- Guide roller at a rear corner of a duct robot. It rolls along the duct's side wall and keeps body and hose off it.
- Datum: the roller's upright axis and the deck's top face.
- Bearing 625 (5 x 16 x 5), on a post 8 across; it lies from 9 to 14 above the deck.
- An M5 cap screw clamps the inner ring from above: head 8.5 across, 5 high.
- The deck's ear below is rounded to 14 from the axis; the roller must cover it.
- The wheel caps reach 7 outside the axis; stand at least 8 beyond them. Nothing further out than 20 from the axis.
- Load: up to 85 N sideways, when the hose drags a corner against the wall.
- Turns freely in dust and grit, and must not scratch sheet-metal ducts.
- 400 a year.

Acetal runs quietly on sheet metal, doesn't scratch it, and turns well from bar, so no mould is needed.

The radius is 18 mm. That puts the rim 4 mm outside the deck's ear and 11 mm outside the wheel caps, so at its corner the roller touches first.

The bearing presses into a 15.92 mm bore from below, up to a shoulder. Plastic can lose its grip over time, so a circlip groove of 16.8 mm under the bearing holds it for good. Above the shoulder, a 12 mm opening takes the screw's head with room to turn. The roller's top is level with the head at 19 mm above the deck, so nothing sticks out. Its underside clears the deck by 6 mm.

The roller is 13 mm high. Both faces fall by 2 mm toward the rim, whose edges are rounded to 2 mm.

CAD program (CadQuery, mm):

```python
"""Roller, upright as fitted. z = 0 is its underside, 6 above the deck's top face."""

import cadquery as cq

EDGE = 0.5  # lead-in chamfer
ROLLER_D, ROLLER_H, ROLLER_SEAT, ROLLER_EYE = 36, 13, 8, 12
ROLLER_FLAT, ROLLER_CONE, ROLLER_ROUND = 22, 2, 2  # each face falls off toward the rim
CIRCLIP, CIRCLIP_GROOVE = (16.8, 1), 1.1  # DIN 472 for a bore of 16: groove diameter and thickness, groove width
ROLLER_BEARING = (5, 16, 5)
ROLLER_PRESS = 0.08

r, bore, under = ROLLER_D / 2, (ROLLER_BEARING[1] - ROLLER_PRESS) / 2, ROLLER_SEAT - ROLLER_BEARING[2]
roller = (
    cq.Workplane("XZ")
    .polyline([
        (bore + EDGE, 0), (ROLLER_FLAT / 2, 0), (r, ROLLER_CONE), (r, ROLLER_H - ROLLER_CONE), (ROLLER_FLAT / 2, ROLLER_H),
        (ROLLER_EYE / 2, ROLLER_H), (ROLLER_EYE / 2, ROLLER_SEAT), (bore, ROLLER_SEAT),
        (bore, under), (CIRCLIP[0] / 2, under), (CIRCLIP[0] / 2, under - CIRCLIP_GROOVE), (bore, under - CIRCLIP_GROOVE), (bore, EDGE),
    ])
    .close()
    .revolve(360, (0, 0), (0, 1))
    .edges("%CIRCLE")
    .edges(cq.selectors.RadiusNthSelector(-1))
    .fillet(ROLLER_ROUND)
)

result = roller
```
